A panel lifter's beam tilts in two forks, one left and one right. Design the inner leg for both.

- Origin: the tilt axis, x to the operator, z up.
- The 19.7 mm tilt pin passes through the origin and loads this leg with up to 4.0 kN.
- The leg is welded to a 50 x 40 mm crossbar tube, centred at x = 17.4, z = 90.6.
- A stop block at x = 59.5 to 83.5, z = ±7.5 is welded to it.
- In one fork only, a 16 mm locking bolt slides through the leg at x = 0, z = 40. It holds up to 7.8 kN sideways. Its guide, 40 mm square, is welded on the leg around it.
- The beam's face sweeps past 24 mm from the origin, from behind it to below it. Upright, the beam ends 8 mm above the origin, with its corners rounded to 5 mm.
- Holes must be finished before welding.
- Quantity: 120 a year.

One outline can serve both forks if every leg has the locking hole. The hole stays empty on one side, and the shop keeps a single part.

It is laser-cut from 12 mm S355. The lower end is rounded to 20 mm about the pin, 4 mm clear of the beam. From there the edge slants back, about 2 mm clear of the upright beam's top corner, until it stands 27 mm behind the axis. The bolt's guide reaches 20 mm, so 7 mm is left for its weld.

At the top the plate lies under the crossbar and against its front, and is welded on both faces. The nose reaches 90 mm forward, 6.5 mm past the stop block, to give that block a full weld.

The pin hole is 20 mm, 0.3 mm over the pin, so that the pin still enters when welding has shifted the legs a little. The bolt's hole is 16.25 mm, which lets the bolt slide freely. Both are finished loose, with 0.5 mm lead-ins, and take the bars that align fork and guide for welding.

The part in OpenSCAD (millimetres):

```openscad
/*
Fork cheek. The inner leg of a tilt fork; one of the two carries the locking bolt's guide.

It is drawn lying flat: x to the operator, y up (the brief's z), z through the plate.
The tilt axis is not the origin here, but lies at PIVOT, x = 65.6, y = 74.4.
*/

$fn = 96;
eps = 0.01;

LEAN = 17;  // the panel leans so far from upright
THIN = 6;
PLATE = 12;
MOUNT_N = 9.5;
SADDLE_T = 5;
TUBE = 40;
BACK_N = MOUNT_N + THIN + SADDLE_T;
FRONT_N = BACK_N + TUBE;
PIVOT_N = FRONT_N + 24;
PIVOT_U = 52;
PIN_D = 20;  // the pin's hole; the pin itself is 19.7
LEAD_IN = 0.5;
LOCK_R = 40;
LOCK_HOLE = 16.25;
FORK_R = 20;
FORK_BACK = 27;
FORK_NOSE = 90;
TRUNNION_Z = 165;
BAR_X = 83;
BAR_W = 50;
BAR_H = 40;
BAR_R = 5;
BAR_FRONT = BAR_X + BAR_W / 2;
BAR_TOP = TRUNNION_Z + BAR_H / 2;

// x and z of a point of the beam.
function leaned(n, u, lean = LEAN) =
    [n * cos(lean) - u * sin(lean), n * sin(lean) + u * cos(lean)];

// Where a line from point touches a circle, passing it on the left (1) or on the right (-1).
function tangent(point, centre, radius, side) =
    let (
        d = point - centre,
        turn = atan2(d[1], d[0]) - side * acos(radius / norm(d))
    )
    centre + radius * [cos(turn), sin(turn)];

PIVOT = leaned(PIVOT_N, PIVOT_U);
LOCK_AT = PIVOT + [0, LOCK_R];

// A cheek of the tilt fork: under the crossbar, up its front, through the given corners and round the pivot.
module fork_outline(front) {
    heel = [BAR_X - BAR_W / 2 + BAR_R, BAR_TOP - BAR_H];
    low = PIVOT[1] - FORK_R + 4;
    toe = [PIVOT[0] + FORK_NOSE, low];
    back = PIVOT + [-FORK_BACK, FORK_R];

    polygon(concat(
        [PIVOT, tangent(toe, PIVOT, FORK_R, 1), toe],
        front,
        [
            [BAR_FRONT, BAR_TOP - BAR_R],
            [BAR_FRONT, heel[1]],
            heel,
            [back[0], heel[1] - 6],
            back,
            tangent(back, PIVOT, FORK_R, -1)
        ]
    ));
    translate(PIVOT)
        circle(FORK_R);
}

// A hole through the plate, with a lead-in at both mouths.
module hole(d) {
    r = d / 2;
    wide = r + LEAD_IN + eps;
    rotate_extrude()
        polygon([
            [0, -eps],
            [wide, -eps],
            [r, LEAD_IN],
            [r, PLATE - LEAD_IN],
            [wide, PLATE + eps],
            [0, PLATE + eps]
        ]);
}

difference() {
    linear_extrude(PLATE)
        fork_outline([
            PIVOT + [FORK_NOSE, 30],
            [BAR_FRONT + 14, BAR_TOP - BAR_R]
        ]);
    translate(PIVOT)
        hole(PIN_D);
    translate(LOCK_AT)
        hole(LOCK_HOLE);
}
```
